This is the chassis of a robotic mower. Everything hangs on it, and its inside stays dry (IP44). Sizes are in mm from the ground under the middle of the rear axle, x forward.

- Two drives enter sideways at height 108: 42 motors, 44 spigots, flanges seated 147 out, four screws on a 41 square.
- A 70 cup with the blade motor slides 35 at x = 99. Its collar lands at height 130; a stop 41 behind its axis stands at 173.
- The 250 blade reaches height 62.
- Caster bearings, 24 x 6, start at heights 106 and 122, x = 287.
- Battery, 135 wide, 75 x 25: x = 228. Two coils, 16 across: same x, 80 either side, from height 85.
- Circuit board, 86 x 170: x = -69, height 105.
- Lid seats at 140, shell bosses at 138.
- Battery clamp: height 137.5, four screws at x = 278 and 184, 42 either side.
- Cup's holder, under the floor at height 106: four screws on a 118 circle round the blade's axis.
- Rear guard, under the floor at height 78: four screws at x = -97, 40 and 121 either side.
- Lift sensor, across the caster's stem: height 154, two screws 44 apart.
- Safety switch under the lifting bar: height 84, x = -162, two screws 141 apart. Its lead enters through an M12 gland in the rear wall, 109 to the left, height 100.

A gloved hand lifts all 9.5 kg at the tail, below a shell edge at 143. Yearly need: 6,000.

One piece has to hold drives, blade and caster in line, so I mould it in glass-filled polypropylene, which is stiff and does not mind water. Walls are 4 mm.

The floor has two levels. Ahead it lies at 106 mm, level with the lower caster bearing. Behind, a trough drops to 78 mm, which leaves 5 mm under the motors and 16 mm over the blade. A slide on each side of the mould forms a drive's bore, O-ring seat and screw pilots together.

A collar guides the cup over 24 mm, with three ribs to brace it, and a post beside it carries the stop. Webs tie the caster's boss to the floor, since the nose's knocks arrive there.

The rim is 14 mm wide and has a groove 2 mm deep for a 3 mm sponge cord. Behind the tub two arms run down to a round-topped bar 17 mm wide. The hand has 36 mm ahead of the bar and 38 mm above it. The bar is cored from below to keep its walls even.

CAD program (CadQuery, mm):

```python
"""Tub. The origin is the brief's, but x runs rearward here: the nose points to -x."""

import math
import cadquery as cq

WALL = 3
TUB_WALL = 4
AXLE_Z = 108
SIDES = (-1, 1)  # left, right
GUARD_SCREWS = [(97, side * y) for side in SIDES for y in (40, 121)]
TUB_PLAN = [(-308, 42), (-236, 104), (-128, 139), (118, 139)]  # half of the wall's outside, under the rim
TUB_CORNER, TUB_DRAFT, FLOOR_Z, TROUGH_Z, TROUGH_X = 22, 2, 106, 78, -36
RIM_Z = 138
RIM_WIDTH = 14
CORD_AT = 0.5
COVER_Z = 140
GUARD_Z = TROUGH_Z
HANDLE_X, HANDLE_HALF, HANDLE_WIDTH, HANDLE_WALL = 171, 80, 18, 3.6  # a gloved hand has 36 ahead of its bar and 38 above it
HANDLE_FOOT, HANDLE_TOP, HANDLE_CROWN, HANDLE_CELLS, CELL_PITCH = 84, 98, 105, 11, 11.6
HANDLE_RAMP = [(TUB_PLAN[3][0] + RIM_WIDTH, RIM_Z - WALL), (HANDLE_X - HANDLE_WIDTH, HANDLE_TOP)]  # its arms come down from the rim
STRIP_X = HANDLE_X - HANDLE_WIDTH / 2
STRIP_SCREW_Y = 70.5
GLAND_AT = (-109, 100)
GLAND_D = 12
TOWER_AT = (-228, 80)
TOWER_D = 34
TOWER_Z = 72
COIL_Z = 85
BATTERY_X, BATTERY_SIZE, PAD_T = -228, (75, 135, 25), 2.5
CLAMP_Z = FLOOR_Z + TUB_WALL + BATTERY_SIZE[2] + PAD_T
CLAMP_SCREWS = [(x, side * 42) for x in (-278, -184) for side in SIDES]
BOARD_X = 69
BOARD_Z = 105
BOARD_HOLES = [(x, y) for x in (-38, 38) for y in (-80, 80)] + [(-38, 0), (38, 0)]
PILOT, SCREW_HOLE, BOSS_D = 3.3, 4.6, 8.6  # for thread-forming screws of 4.2
FORK_X, FORKS = -115, {"left coil": (-72, 3), "right coil": (72, 3), "lift": (-100, 3), "battery": (125, 4.5)}  # y and width of the slot
GEARBOX_Y = 142
SPIGOT_D = 44
SPIGOT_LENGTH = 5
FLANGE_PITCH = 41
BEARING_D = 24
BEARING_W = 6
O_RING_GROOVE = (2.5, 1.6)
BLADE_X = -99
CUT_RANGE = (25, 60)
CUP_RISE = 25
CUP_D = 70
CUP_LENGTH = 80
CUP_COLLAR = (77, 8)
RING_SCREW_R = 59
COLLAR_Z = CUT_RANGE[0] + CUP_RISE + CUP_LENGTH
POST_X, POST_Z = BLADE_X + 41, COLLAR_Z + CUT_RANGE[1] - CUT_RANGE[0] + CUP_COLLAR[1]
CASTER_X = -287
CASTER_BOSS_Z = 128
CASTER_PRESS = 0.1
SWIVELS_AT = (FLOOR_Z, CASTER_BOSS_Z - BEARING_W)  # two 6901 bearings; the stem slides in a bush in each
SENSOR_Z, SENSOR_PITCH = 154, 44  # the lift sensor bridges the stem
CAP_D = 30
CAP_Z = CASTER_BOSS_Z - 5


def slope(degrees):
    return math.tan(math.radians(degrees))


def cone(at, d, height, draft=1.0):
    """A boss or pin on the point at, d across there, which narrows by its draft; a negative height points down."""
    return cq.Solid.makeCone(d / 2, d / 2 - abs(height) * slope(draft), abs(height), cq.Vector(*at), cq.Vector(0, 0, math.copysign(1, height)))


def across(points, y0, y1):
    """The solid of a side view (points in x and z) from y0 to y1."""
    return cq.Workplane("XZ", origin=(0, y1, 0)).polyline(points).close().extrude(y1 - y0)


def prism(sketch, z0, z1, draft=0.0):
    """A flat sketch drawn from z0 to z1; it narrows on its way by the draft."""
    return cq.Workplane("XY", origin=(0, 0, z0)).placeSketch(sketch).extrude(z1 - z0, taper=draft)


def panel(x0, x1, y0, y1, radius=0.0):
    face = cq.Sketch().polygon([(x0, y0), (x1, y0), (x1, y1), (x0, y1), (x0, y0)])
    return face.vertices().fillet(radius) if radius else face


def turned(*points):
    """The solid of a profile of (radius, z) about the z axis."""
    return cq.Workplane("XZ").polyline(points).close().revolve(360, (0, 0, 0), (0, 1, 0)).val()


def fuse(body, shapes):
    return cq.Workplane(obj=body.val().fuse(*shapes).clean())


def cut(body, shapes):
    return cq.Workplane(obj=body.val().cut(*shapes).clean())


def polar(radius, degrees, x=0.0):
    return x + radius * math.cos(math.radians(degrees)), radius * math.sin(math.radians(degrees))


def on_rim(side, share, offset):
    """A place beside the tub's wall: along one side of its plan, and so far out from it."""
    a, b = (cq.Vector(*p) for p in TUB_PLAN[side : side + 2])
    way = (b - a).normalized()
    p = a + (b - a) * share + cq.Vector(-way.y, way.x) * offset
    return p.x, p.y


def twins(points):
    return [(x, side * y) for x, y in points for side in SIDES]


COVER_SCREWS = [(TUB_PLAN[0][0] - 9.5, 0), *twins([on_rim(0, 0.78, 9.5), on_rim(1, 0.8, 9.5), on_rim(2, 0.32, 9.5), on_rim(2, 0.77, 9.5), (TUB_PLAN[3][0] + 9.5, 45)])]
SHELL_SCREWS = twins([on_rim(0, 0.35, 20.5), on_rim(1, 0.42, 20.5), (TUB_PLAN[3][0] + 20.5, 96)])
RING_SCREWS = [polar(RING_SCREW_R, a) for a in (45, 135, 225, 315)]


def tub_outline(offset):
    """The tub's wall seen from above, offset outward."""
    corners = [cq.Vector(x, -y) for x, y in TUB_PLAN] + [cq.Vector(x, y) for x, y in TUB_PLAN[::-1]]
    ways = [(b - a).normalized() for a, b in zip(corners, corners[1:] + corners[:1])]
    outs = [cq.Vector(w.y, -w.x) for w in ways]
    moved = [p + (m + n) * (offset / (1 + m.dot(n))) for p, m, n in zip(corners, outs[-1:] + outs, outs)]
    points = [(p.x, p.y) for p in moved]
    return cq.Sketch().polygon([*points, points[0]]).vertices().fillet(TUB_CORNER + offset)


def tub_body(inset):
    """Tub, trough and coil towers as a solid, made smaller by inset."""
    step = across([(-340, FLOOR_Z + inset), (TROUGH_X + inset, FLOOR_Z + inset), (TROUGH_X + inset + 2, TROUGH_Z - 10), (-340, TROUGH_Z - 10)], -160, 160)
    step = step.edges(cq.selectors.NearestToPointSelector((TROUGH_X + inset, 0, FLOOR_Z + inset))).fillet(2 + inset)
    body = prism(tub_outline(-inset), RIM_Z - WALL, TROUGH_Z + inset, TUB_DRAFT).cut(step)
    body = body.faces("<Z").edges().fillet(6 - inset)
    for x, y in twins([TOWER_AT]):
        tower = cone((x, y, FLOOR_Z + TUB_WALL), TOWER_D - 2 * inset, TOWER_Z + inset - FLOOR_Z - TUB_WALL, 2)
        body = body.union(cq.Workplane(obj=tower).faces("<Z").edges().fillet(7 - inset))
    return body


def drive_plane(side, along=0.0):
    """A place on a wheel's axis, so far out from the gearbox's face; z points outward."""
    return cq.Plane(origin=(0, side * (GEARBOX_Y + along), AXLE_Z), xDir=(1, 0, 0), normal=(0, side, 0))


FLANGE_HOLES = [(x * FLANGE_PITCH / 2, y * FLANGE_PITCH / 2) for x in SIDES for y in SIDES]


def drive_holes(side):
    """What a slide forms in the tub's side: the bore, the O-ring's seat and four pilots."""
    face = drive_plane(side, SPIGOT_LENGTH).location
    r, (width, depth) = SPIGOT_D / 2, O_RING_GROOVE
    seat = turned((0, 0), (r + width, 0), (r + width - 0.05, -depth), (r + 0.2, -depth), (r + 0.07, -14), (0, -14))
    return [hole.moved(face) for hole in [seat, *(cone((x, y, 0), PILOT + 0.1, -9.8, 0.5) for x, y in FLANGE_HOLES)]]


def tub_room():
    """The empty room in the tub."""
    return tub_body(TUB_WALL).union(prism(tub_outline(-TUB_WALL), RIM_Z - WALL, COVER_Z + 1, -TUB_DRAFT))


def tub_fittings():
    """Collars, posts and ribs that stand on the tub's floor."""
    floor, trough = FLOOR_Z + TUB_WALL, TROUGH_Z + TUB_WALL
    half_x, half_y = BATTERY_SIZE[0] / 2 + 0.5, BATTERY_SIZE[1] / 2 + 0.5
    fence = [panel(*sorted((BATTERY_X + side * half_x, BATTERY_X + side * (half_x + 2.4))), -55, 55) for side in SIDES]
    fence += [panel(BATTERY_X + x - 7, BATTERY_X + x + 7, *sorted((side * half_y, side * (half_y + 2.4)))) for x in (-24, 24) for side in SIDES]
    root = CUP_D / 2 + 2
    rib = cq.Solid.makeLoft(
        [
            cq.Wire.makePolygon([cq.Vector(root, -t, z), cq.Vector(reach, -t, z), cq.Vector(reach, t, z), cq.Vector(root, t, z)], close=True)
            for z, reach, t in ((floor, CUP_D / 2 + 24, 1.3), (COLLAR_Z - 3, CUP_D / 2 + 5, 1))
        ],
        True,
    )
    webs = [panel(CASTER_X - 1.3, CASTER_X + 1.3, -57, 57), panel(CASTER_X, BATTERY_X - half_x - 1, -1.3, 1.3), panel(TUB_PLAN[0][0] + 2.5, CASTER_X, -5, 5)]
    return [
        cone((BLADE_X, 0, floor), CUP_D + 7.6, COLLAR_Z - floor),  # guides the motor cup
        cone((POST_X, 0, floor), 9.8, POST_Z - floor, 0.6),
        *(rib.moved(cq.Location(cq.Vector(BLADE_X, 0, 0), cq.Vector(0, 0, 1), a)) for a in (90, 180, 270)),
        *(cone((BLADE_X + x, y, floor), BOSS_D, 11.5) for x, y in RING_SCREWS),
        cone((CASTER_X, 0, floor), CAP_D + 1, CASTER_BOSS_Z - floor),
        *(prism(web, floor, CAP_Z - 1, 1).val() for web in webs),
        *(cone((CASTER_X, side * SENSOR_PITCH / 2, floor), 6.8, SENSOR_Z - floor, 0.7) for side in SIDES),
        *(cone((x, y, floor), BOSS_D + 0.4, CLAMP_Z - floor) for x, y in CLAMP_SCREWS),
        *(prism(wall, floor, floor + 8, 1).val() for wall in fence),
        *(cone((BOARD_X + x, y, trough), 7, BOARD_Z - trough) for x, y in BOARD_HOLES),
        *(cone((x, y, trough), BOSS_D, 13) for x, y in GUARD_SCREWS),
        *(cone((FORK_X, y + side * (d + 3.7) / 2, floor), 4, 10) for y, d in FORKS.values() for side in SIDES),  # each pair grips a cable
        *(cone((x, y, TOWER_Z + TUB_WALL), 7.2, COIL_Z - TOWER_Z - TUB_WALL) for x, y in twins([TOWER_AT])),
    ]


def tub_holes():
    """What pins of the mould form in the tub, from above and from below."""
    seat, low, high = (BEARING_D - CASTER_PRESS) / 2, SWIVELS_AT[0] + BEARING_W, SWIVELS_AT[1]
    return [
        *(cone((x, y, CLAMP_Z), PILOT + 0.1, FLOOR_Z + TUB_WALL - CLAMP_Z, 0.6) for x, y in CLAMP_SCREWS),
        *(cone((BOARD_X + x, y, BOARD_Z), 2.35, -20, 0.6) for x, y in BOARD_HOLES),
        *(cone((CASTER_X, side * SENSOR_PITCH / 2, SENSOR_Z), 2.35, -20, 0.6) for side in SIDES),
        *(cone((x, y, COVER_Z), PILOT + 0.1, -14, 0.6) for x, y in COVER_SCREWS),
        *(cone((x, y, COIL_Z), 2.35, TOWER_Z + TUB_WALL - COIL_Z, 0.6) for x, y in twins([TOWER_AT])),
        cone((POST_X, 0, POST_Z), PILOT + 0.1, -18, 0.6),
        cone((BLADE_X, 0, FLOOR_Z), CUP_D + 0.3, COLLAR_Z - FLOOR_Z, -0.6),
        *(cq.Solid.makeCylinder((SCREW_HOLE + 0.4) / 2, WALL, cq.Vector(x, y, RIM_Z - WALL)) for x, y in SHELL_SCREWS),
        *(cone((x, y, GUARD_Z), PILOT + 0.1, 14, 0.6) for x, y in GUARD_SCREWS),
        *(cone((BLADE_X + x, y, FLOOR_Z), PILOT + 0.1, 13, 0.6) for x, y in RING_SCREWS),
        cone((POST_X, 0, FLOOR_Z), 4.8, POST_Z - FLOOR_Z - 21, 0.6),
        prism(panel(CASTER_X - seat - 5.6, CASTER_X - seat - 2.8, -3.8, 3.8), FLOOR_Z, CAP_Z - 3.5, 1).val(),  # cores the web ahead of the caster's boss
        turned((0, FLOOR_Z), (seat + 0.5, FLOOR_Z), (seat, FLOOR_Z + 0.5), (seat, low), (seat - 1.5, low), (seat - 1.4, high), (seat, high), (seat, CASTER_BOSS_Z - 0.5), (seat + 0.5, CASTER_BOSS_Z), (0, CASTER_BOSS_Z)).translate(cq.Vector(CASTER_X, 0, 0)),
        *(cone((STRIP_X, side * STRIP_SCREW_Y, HANDLE_FOOT), 2.35, 10, 0.6) for side in SIDES),
    ]


def under_ramp(drop=0.0):
    """All that lies under the top of the handle's arms, or so far under it."""
    (x0, z0), (x1, z1) = HANDLE_RAMP
    aside = drop * slope(math.degrees(math.atan2(z0 - z1, x1 - x0)) / 2)
    return across([(90, z0), (x0 - drop - aside / 2, z0), (x1 - aside, z1 - drop), (200, z1 - drop), (200, 60), (90, 60)], -120, 120)


def handle():
    """Two channels run back from the tub's wall and down to a ribbed bar with a round top."""
    top, front, inner = RIM_Z - WALL, HANDLE_X - HANDLE_WIDTH, HANDLE_HALF - HANDLE_WIDTH
    rise = lambda face, z: prism(face, z, HANDLE_FOOT - 1, -0.6)
    grip = (
        prism(panel(TUB_PLAN[3][0] - 20, HANDLE_X, -HANDLE_HALF, HANDLE_HALF, 8), top, HANDLE_FOOT, 0.6)
        .cut(rise(panel(TUB_PLAN[3][0] - 30, front, -inner, inner, 4), top))
        .intersect(under_ramp())
    )
    crown = prism(panel(front + 0.5, HANDLE_X - 0.5, 6 - inner, inner - 6, 8), HANDLE_TOP, HANDLE_CROWN, 1)
    grip = grip.union(crown.faces(">Z").edges().fillet(6.5))
    channel = (
        rise(panel(TUB_PLAN[3][0] - 10, HANDLE_X - HANDLE_WALL, inner + HANDLE_WALL, HANDLE_HALF - HANDLE_WALL, 4), top)
        .intersect(under_ramp(WALL))
        .cut(cq.Workplane(obj=cone((STRIP_X, STRIP_SCREW_Y, HANDLE_FOOT), 6.4, HANDLE_TOP - HANDLE_FOOT, -1)))
    )
    grip = grip.cut(channel).cut(channel.mirror("XZ"))
    for k in range(HANDLE_CELLS):
        y, end = (k - (HANDLE_CELLS - 1) / 2) * CELL_PITCH, k in (0, HANDLE_CELLS - 1)
        grip = grip.cut(rise(panel(front + HANDLE_WALL, HANDLE_X - HANDLE_WALL, y - 4.5, y + 4.5, 1), HANDLE_TOP - WALL if end else HANDLE_CROWN - 4))
    return grip


def gland_plane():
    """The axis of the gland in the tub's rear wall; z points outward."""
    y, z = GLAND_AT
    return cq.Plane(origin=(TUB_PLAN[3][0] - (RIM_Z - WALL - z) * slope(TUB_DRAFT), y, z), xDir=(slope(TUB_DRAFT), 0, 1), normal=(1, 0, -slope(TUB_DRAFT)))


def tub_moulding():
    under = RIM_Z - WALL
    tub = (
        tub_body(0)
        .union(prism(tub_outline(RIM_WIDTH), under, RIM_Z))
        .union(cq.Workplane("XY", origin=(0, 0, under)).pushPoints(SHELL_SCREWS).circle(9).extrude(WALL))
        .union(handle())
    )
    # groove for the sealing cord, and pads that the cover sits on
    lip = prism(tub_outline(CORD_AT + 3.4), RIM_Z, COVER_Z).cut(prism(tub_outline(CORD_AT + 1.9), RIM_Z, COVER_Z))
    tub = (
        tub.union(lip)
        .union(prism(tub_outline(CORD_AT - 1.9), RIM_Z, COVER_Z))
        .union(cq.Workplane("XY", origin=(0, 0, RIM_Z)).pushPoints(COVER_SCREWS).circle(BOSS_D / 2).extrude(COVER_Z - RIM_Z))
    )
    tub = fuse(tub, [cone((x, y, under), BOSS_D, -10) for x, y in COVER_SCREWS])
    for side in SIDES:
        face = drive_plane(side, SPIGOT_LENGTH).location
        bosses = [cone((0, 0, 0), SPIGOT_D + 8.5, -11, -1), *(cone((x, y, 0), BOSS_D, -11, -1) for x, y in FLANGE_HOLES)]
        tub = fuse(tub, [boss.moved(face) for boss in bosses])
    tub = tub.cut(tub_room())
    tub = fuse(tub, tub_fittings())
    tub = cut(tub, tub_holes())
    return cut(tub, [hole for side in SIDES for hole in drive_holes(side)])


gland_hole = cq.Workplane(gland_plane()).workplane(offset=1).circle((GLAND_D + 0.2) / 2).extrude(-(TUB_WALL + 2))

result = tub_moulding().cut(gland_hole)
```
